Inside a power module, a circuit board carrying up to 390 V sits in an earthed steel tray, and something must insulate one from the other. Taking x from the case front, y from its right side and z from its underside, the tray's inner faces are at y 0.8, y 49.7 and z 0.8 with 0.8 mm corner radii; the board spans y 1.6 to 48.9 with its underside at z 4 and solder ends down to z 2.8, on 5.4 mm standoffs at (52.5, 33), (100, 19.2), (148.5, 17.2) and (148.5, 38.5). The insulation has the space between a bracket at x 46.8 and a rear wall at x 154.2, below the lid's lips at z 28, and must leave free a floor notch from x 150 rearward, y 6.5 to 11.5; the air reaches perhaps 60 °C, and the yearly need is 20,000.

Only 0.8 mm separates the board's edges from the steel, so the insulation has to be thin, continuous round the corners and flame-retardant. Polycarbonate film of V0 grade, 0.25 mm thick, does this. It is cut flat on a steel-rule die and folded warm into a trough, so there is no seam where floor meets wall.

The folds have a 0.8 mm outer radius and lie in the tray's corners. That leaves 0.55 mm beside the board and 1.75 mm under the solder ends.

The sides rise to z 27.5, 0.5 short of the lid's lips, so the lid can't catch them. The length, x 47.5 to 153.8, leaves 0.7 mm at the bracket and 0.4 at the rear wall.

Four 6 mm holes drop over the standoffs with 0.3 mm all round. They locate the film and the board above traps it, so no adhesive is needed. The rear edge repeats the floor's notch.

CAD program (OpenSCAD, mm):

```openscad
// Liner.

$fn = 96;

L = 155;
W = 50.5;
T = 0.8;
R = 0.8;
BEND = R + T;
NOTCH_Y = 9;  // takes a boss in the bay's floor, which stops a module that is upside down
NOTCH = [5, 5];
BOARD_SCREWS = [[52.5, 33], [100, 19.2], [148.5, 17.2], [148.5, 38.5]];
LINER_T = 0.25;
LINER_X = [47.5, 153.8];
LINER_H = 27.5;
LINER_HOLE = 6;
eps = 0.01;

// A block as long as the liner, with its two lower long edges rounded.
// "over" lengthens it at both ends and at the top.
module block(inset, r, over = 0) {
    translate([LINER_X[0] - over, 0, 0])
        rotate([90, 0, 90])
            linear_extrude(LINER_X[1] - LINER_X[0] + 2 * over)
                hull() {
                    for (y = [inset + r, W - inset - r])
                        translate([y, inset + r]) circle(r);
                    translate([inset, inset + r])
                        square([W - 2 * inset, LINER_H + over - inset - r]);
                }
}

module holes() {
    for (p = BOARD_SCREWS)
        translate(p) cylinder(d = LINER_HOLE, h = BEND);
}

module key_notch() {
    translate([L - NOTCH[0], NOTCH_Y - NOTCH[1] / 2, 0])
        cube([NOTCH[0], NOTCH[1], BEND]);
}

module liner() {
    difference() {
        block(T, R);
        block(T + LINER_T, R - LINER_T, eps);
        holes();
        key_notch();
    }
}

liner();
```
